- Closes the middle of a gripper's top face, so that dirt stays out of the levers below. A 10 mm hose may pass through it.
- Datum: the body's top face, z 0, and the gripper's axis; mm.
- Body: 21 bore; M3 threads at radius 13.5, at 60, 180 and 300°.
- Three jaws at 0, 120 and 240° slide beneath it. Their shanks are 11.4 wide, rise to z 2.05 and come within 9.1 of the axis when closed. When open, their inner ends are 17.6 from it.
- The jaws' taller finger pads come in to radius 21.5. Fingers may overhang at z 5.05.
- A tube, 13.9 outside, moves on the axis; its upper end travels between z -7 and z -1.
- No working load.
- 500 a year.

Nothing loads this cover, so it only has to turn easily: free-cutting steel bar, slotted on the mill and blackened.

At 36 mm across it stays 3.5 mm clear of the closed finger pads and still reaches 0.4 mm over the inner ends of the open jaws. At 4.5 mm thick it stays under overhanging fingers. Three slots, 12 mm wide and 2.5 mm high, let the jaw shanks slide in below. They leave a 2 mm roof, and their ends stay 0.8 mm from the jaws.

A thin skirt, 14.5 mm inside, reaches 8.5 mm down around the moving tube. It still overlaps the tube by 1.5 mm at the lowest point, so only dust and grit finer than the 0.3 mm gap can pass it to the levers. Over the jaw shanks the slots leave 0.45 mm, which lets in slightly coarser grit. A short 20.9 mm spigot centres the cover in the body. The screws are countersunk to leave the top flat.

A hose that bends over the bore's top edge would chafe on a sharp corner, so that edge has a 0.5 mm chamfer.

The part in CadQuery (millimetres):

```python
"""Cover."""

import math

import cadquery as cq

JAW_ANGLES = (0, 120, 240)
POCKET_ANGLES = (60, 180, 300)
BREAK = 0.3  # edge breaks and the lead-ins of holes
HEAD_ROOM_D = 21  # the body's bore
COVER_D, COVER_H, COVER_BORE = 36, 4.5, 14.5
COVER_BORE_BREAK = 0.5  # chamfer on the bore's top edge, over which a hose bends
COVER_SCREW_R, COVER_SCREW_D = 13.5, 3
COVER_SLOT_W, COVER_SLOT_H = 12, 2.5
COVER_SLOT_X, COVER_SLOT_R = 8.3, 1.6  # radii of a slot's end, about the axis, and of its corners
COVER_PILOT_D, COVER_PILOT_H, SKIRT_D, SKIRT_H = HEAD_ROOM_D - 0.1, 1.5, 16.4, 8.5
CLEARANCE = {3: 3.4, 4: 4.5}
SUNK_HEAD_D = 6.72


def cover_slot():
    """The room of a jaw's shank in the cover, with the jaw on +x."""
    y = COVER_SLOT_W / 2
    x = math.sqrt(COVER_SLOT_X**2 - y**2)
    return (
        cq.Workplane("XY", origin=(0, 0, -COVER_PILOT_H))
        .moveTo(x, -y)
        .lineTo(COVER_D, -y)
        .lineTo(COVER_D, y)
        .lineTo(x, y)
        .threePointArc((COVER_SLOT_X, 0), (x, -y))
        .close()
        .extrude(COVER_SLOT_H + COVER_PILOT_H)
        .edges("|Z")
        .edges("<X")
        .fillet(COVER_SLOT_R)
    )


r, bore, pilot, skirt = COVER_D / 2, COVER_BORE / 2, COVER_PILOT_D / 2, SKIRT_D / 2
cover = (
    cq.Workplane("XZ")
    .polyline([
        (bore + BREAK, -SKIRT_H), (skirt, -SKIRT_H), (skirt, -COVER_PILOT_H), (pilot - BREAK, -COVER_PILOT_H),
        (pilot, BREAK - COVER_PILOT_H), (pilot, 0), (r, 0), (r, COVER_H - BREAK), (r - BREAK, COVER_H),
        (bore + COVER_BORE_BREAK, COVER_H), (bore, COVER_H - COVER_BORE_BREAK), (bore, BREAK - SKIRT_H),
    ])
    .close()
    .revolve(360, (0, 0, 0), (0, 1, 0))
)

slot = cover_slot()
for angle in JAW_ANGLES:
    cover = cover.cut(slot.rotate((0, 0, 0), (0, 0, 1), angle))

cover = (
    cover.faces(">Z")
    .workplane(origin=(0, 0, COVER_H))
    .polarArray(COVER_SCREW_R, POCKET_ANGLES[0], 360, len(POCKET_ANGLES))
    .cskHole(CLEARANCE[COVER_SCREW_D], SUNK_HEAD_D, 90)
)

result = cover
```
